This lid closes the grease-filled gearbox in a robot's forearm and steadies the outer ends of two gear axles. With x along the forearm and the wrist axis at x = 650, the opening runs from about 496 to 687 and is 72 mm high. Nine M4 threads surround it: at (483, 0), at x = 521, 585 and 637 with z = ±40, and at (697, ±30). A 0.5 mm gasket lies between. The axles stand at x = 560 and 605; their heads are 6.98 mm across and rise 3.5 mm past the lid's inner face. At the drive's peak the second one pushes sideways with about 0.5 kN. Fitters must be able to renew the grease without lifting the lid.

Steadying the axles decides the thickness. Their heads need blind holes, because a through hole would leak grease, so 6 mm plate is used: each seat is reamed 7 mm across and 3.8 mm deep, and 1.6 mm stays closed below the drill. That drill must be flat-ended: an ordinary point, 2 mm long, would break through. The push of 500 N on 7 × 3 mm of hole, allowing for a chamfer on the head, is about 24 MPa, which 5052-H32 bears.

With a flat inner face, the lid can be laser-cut from sheet, with no casting pattern. The nine screw holes are drilled in a jig. The axle seats are reamed on the mill, since their places govern how the gears mesh.

The outline follows the gearbox, narrowing to a rounded point at the rear screw, and is 90 mm high at most. Two M6 threads, at x = 519 and 681, take grease plugs at opposite ends of the room, so new grease pushed in at one drives the old out at the other. Paint finishes the outside.

The model, in CadQuery:

```python
"""Wrist gear cover, drawn flat: x and y here are the forearm's x and z; z = 0 is the inner face, z = 6 the outer."""

import cadquery as cq


def grid(us, vs):
    return [(u, v) for u in us for v in vs]


FOREARM_LENGTH = 650
CLEAR = {3: 3.4, 4: 4.5, 5: 5.5, 6: 6.6, 8: 9, 12: 13, 16: 18}
J5_STAGE = 45
J5_AXLES = [(FOREARM_LENGTH - k * J5_STAGE, 0) for k in (2, 1)]
GEAR_LID_OUTLINE = [(462, 0, 25), (500, -45, 12), (695, -45, 6), (708, -30, 10), (708, 30, 10), (695, 45, 6), (500, 45, 12)]
GEAR_LID_SCREWS = [(483, 0), *grid((521, 585, 637), (-40, 40)), *grid([697], (-30, 30))]
GEAR_LID_PLUGS = grid((519, 681), [0])
GEAR_LID_THICK = 6
GREASE_PORT = 6
AXLE_HEAD = 7
AXLE_SEAT_DEPTH = 3.8
PILOT_DIAMETER = AXLE_HEAD - 0.2
PILOT_DEPTH = AXLE_SEAT_DEPTH + 0.6

# Plate with rounded corners
piece = cq.Workplane("XY").polyline([c[:2] for c in GEAR_LID_OUTLINE]).close().extrude(GEAR_LID_THICK)
for u, v, radius in GEAR_LID_OUTLINE:
    corner = cq.selectors.NearestToPointSelector((u, v, GEAR_LID_THICK / 2))
    piece = piece.edges(corner).fillet(radius)

# Lid screws and grease ports
piece = (
    piece.faces(">Z").workplane(origin=(0, 0, GEAR_LID_THICK))
    .pushPoints(GEAR_LID_SCREWS).hole(CLEAR[4])
    .pushPoints(GEAR_LID_PLUGS).hole(GREASE_PORT)
)

# Axle seats in the inner face: the drill goes a little deeper than the flat reamer
pilots = cq.Workplane("XY").pushPoints(J5_AXLES).circle(PILOT_DIAMETER / 2).extrude(PILOT_DEPTH)
seats = cq.Workplane("XY").pushPoints(J5_AXLES).circle(AXLE_HEAD / 2).extrude(AXLE_SEAT_DEPTH)

result = piece.cut(pilots).cut(seats)
```
